- Holds the aileron servo inside a drone's left wing and closes the edge of its service opening.
- Datum: the middle of the servo's output shaft; x aft, y toward the wing tip, z up, square to the servo.
- Servo: body x -23 to 7, y -33 to -4, 10 mm thick. Its 2 mm lugs are centred on z 0, with 2.4 mm holes at x -26.5 and 10.5, y -18 for 2.2 x 6.5 mm tapping screws.
- Its arm turns at y 0 and pushes a rod 14 mm below the shaft; 0.75 N m at most.
- Lead: leaves the body's inboard end near x -17 and ends in a plug 8 x 4 mm, which must come out with the servo.
- Cover: 45 x 44 x 1 mm, centred at x -8, y -14, top at z -5.3; screws at x -26.5 and 10.5, y -31 and 3.
- Skins: formed plastic, the upper about 12 mm above the shaft. The lower has an opening 46 x 45 mm round the cover.
- 60 a year.

At its peak the servo pushes with 0.75 N m / 14 mm = 54 N, and the couple on its lugs, 37 mm apart, is 20 N a screw. The thin skins cannot take that at points, so the frame is a 48 x 47 mm block bonded to both of them.

Its top and bottom follow the wing's curve, which suits sintering in PA12. A raised face fills the skin's opening with 0.6 mm of play and gives the cover a flat seat.

The pocket leaves 0.25 mm fore and aft of the servo, but the screws have only 0.1 mm of play in the lugs, so they take the push: 27 N each, and 26 N crosswise because the arm stands 18 mm outboard of them, 37 N together. The walls catch the servo only if the screws give. The lugs bear on faces at z 1, with 1.7 mm pilot holes for tapping screws. Everything is screwed from below, so the servo can be changed with the wing closed. The pocket runs on past the arm. Inboard, a 12 x 7 mm tunnel lets the lead's plug through. Four more pilot holes take the cover.

The model, in build123d:

```python
"""Left servo frame, drawn in the wing panel's frame: x aft, y toward the right wing, z up from the chord.

The brief's datum, the servo's output shaft, lies at (487.6, -808.8, 1.2). Its x axis is turned 3.5 degrees toward the wing tip and rises 4.5 degrees aft.
"""

import math
from collections import namedtuple
from functools import cache
from build123d import *

SIDES = LEFT, RIGHT = -1, 1
Panel = namedtuple("Panel", "le le_sweep te te_sweep up down up_slope down_slope")
WING = Panel(376, 0.011, 622, -0.061, 0.088, 0.04, 0.175, 0.025)
EDGE = 0.8
WEDGE = 42
FLAP = 33
SKIN = 1.1
WING_ROOM = SKIN + 0.19
Control = namedtuple("Control", "panel y0 y1 horn reach height lean rod travel")
AILERON = Control(WING, 646, 1212, 812, 52, 1.2, 4.5, 35, 20)
SERVO_X, SERVO_Y, SERVO_T, SERVO_LUGS = (-23, 7), (-33, -4), 10, [(-26.5, -18), (10.5, -18)]  # 10 mm wing servo, from its output shaft
SERVO_TUNNEL = (12, 7)  # lets the lead's plug through
COVER = (45, 44)
COVER_AT = (-8, -14)
COVER_Z = -5.3
COVER_SCREWS = [(x, COVER_AT[1] + s * 17) for x, _ in SERVO_LUGS for s in SIDES]


def brick(x0, x1, y0, y1, z0, z1):
    return Solid.make_box(x1 - x0, y1 - y0, z1 - z0, Plane((x0, y0, z0)))


def peg(d, a, b):
    a, b = Vector(a), Vector(b)
    return Solid.make_cylinder(d / 2, (b - a).length, Plane(a, z_dir=b - a))


def lofted(wires, ruled=False):
    return Solid(Shell([*Shell.make_loft(wires, ruled).faces(), Face(wires[0]), Face(wires[-1])])).fix()


def nose_x(panel, y):
    return panel.le + panel.le_sweep * y


def tail_x(panel, y):
    return panel.te + panel.te_sweep * y


def foil(panel, y, inset=0, back=0, thin=1, sharp=False):
    """The aerofoil at y: a round nose, a crest at 30%, and a straight trailing wedge. A negative inset swells it."""
    le, te = nose_x(panel, y) + back, tail_x(panel, y)
    chord = te - le
    wedge = min(WEDGE, 0.4 * chord)
    stop = max(inset, 2 * (inset + 0.15 - EDGE * thin) / ((panel.up_slope + panel.down_slope) * thin)) if inset > 0 else inset
    edges, ends = [], []
    for up, depth, slope in ((1, panel.up, panel.up_slope), (-1, panel.down, panel.down_slope)):
        high, slope = depth * chord * thin - inset, slope * thin
        rise = max(EDGE * thin, 0.5) - (inset if inset > 0 else 0.4 * inset)
        stop = (0.02 - rise) / slope if sharp else stop
        crest, knee, end = Vector(le + 0.3 * chord, y, up * high), Vector(te - wedge, y, up * (rise + slope * wedge)), Vector(te - stop, y, up * (rise + slope * stop))
        pull = (knee.X - crest.X) / 3
        nose, even = le + max(inset, 1.2 * inset), max(inset, 0) * (0.08 - depth) * 35  # keep the wall even round a slim nose
        edges += [Edge.make_bezier((nose, y, 0), (nose + even + 0.002 * chord, y, up * (0.5 * high - 0.4 * inset)), (le + 0.12 * chord + inset, y, up * high), crest),
                  Edge.make_bezier(crest, crest + Vector(pull, 0, 0), knee + Vector(-pull, 0, up * pull * slope), knee), Edge.make_line(knee, end)]
        ends.append(end)
    return Wire([*edges, Edge.make_line(*ends)])


@cache
def aerofoil(panel, y0, y1, inset=0, sharp=False):
    return lofted([foil(panel, y, inset, sharp=sharp) for y in (y0, y1)], ruled=True)


def sweep_of(panel):
    return math.atan(panel.te_sweep)


def hinge_at(c, y, side=RIGHT):
    """On the hinge line at y, in the panel's frame: x aft and square to it, z up."""
    return Pos(tail_x(c.panel, y) - FLAP, side * y, EDGE + FLAP * c.panel.up_slope) * Rot(0, 0, -side * math.degrees(sweep_of(c.panel)))


def servo_at(c, side=RIGHT):
    """On the servo's output shaft, in the panel's frame."""
    hinge = hinge_at(c, c.horn, side)
    return hinge * Pos(-c.reach, 0, c.height - hinge.position.Z) * Rot(0, -c.lean, 0)


def cover_outline(grow=0):
    """A servo cover, in the servo's frame."""
    with BuildSketch(Plane.XY.offset(COVER_Z)) as outline:
        with Locations(COVER_AT):
            RectangleRounded(COVER[0] + 2 * grow, COVER[1] + 2 * grow, 3 + grow)
    return outline.sketch


def servo_bay():
    """The room of a servo, its screws, lead and cover, in the servo's frame."""
    (x0, x1), (y0, _) = SERVO_X, SERVO_Y
    with BuildPart() as bay:
        extrude(cover_outline(0.3), -6)
        add(brick(x0 - 0.25, x1 + 0.25, y0 - 0.5, 4.5, COVER_Z, SERVO_T / 2 + 0.2))
        for x, y in SERVO_LUGS:
            add([brick(x - 4.2, x + 4.2, y - 4.2, y + 4.2, COVER_Z, 1), peg(1.7, (x, y, 0), (x, y, 6))])
        add([peg(1.7, (x, y, COVER_Z), (x, y, 1.2)) for x, y in COVER_SCREWS])
        add([brick(x0, x0 + SERVO_TUNNEL[0], y0 - 9, y0, -SERVO_TUNNEL[1] / 2, SERVO_TUNNEL[1] / 2), brick(x0, x0 + SERVO_TUNNEL[0], y0 - 2.5, y0, COVER_Z, 0)])
    return bay.part


def servo_block(c):
    (x, y), (w, h) = COVER_AT, COVER
    return brick(x - w / 2 - 1.5, x + w / 2 + 1.5, y - h / 2 - 1.5, y + h / 2 + 1.5, -20, 20).moved(servo_at(c))


def make_right_servo_frame():
    with BuildPart() as frame:
        add(servo_block(AILERON) & aerofoil(WING, 700, 900, WING_ROOM))
        add(extrude(cover_outline(-0.1), 3, mode=Mode.PRIVATE).moved(servo_at(AILERON)))
        add(servo_bay().moved(servo_at(AILERON)), mode=Mode.SUBTRACT)
    return frame.part


piece = make_right_servo_frame()

with BuildPart() as other:
    add(piece)
    mirror(about=Plane.XZ, mode=Mode.REPLACE)

result = other.part
```
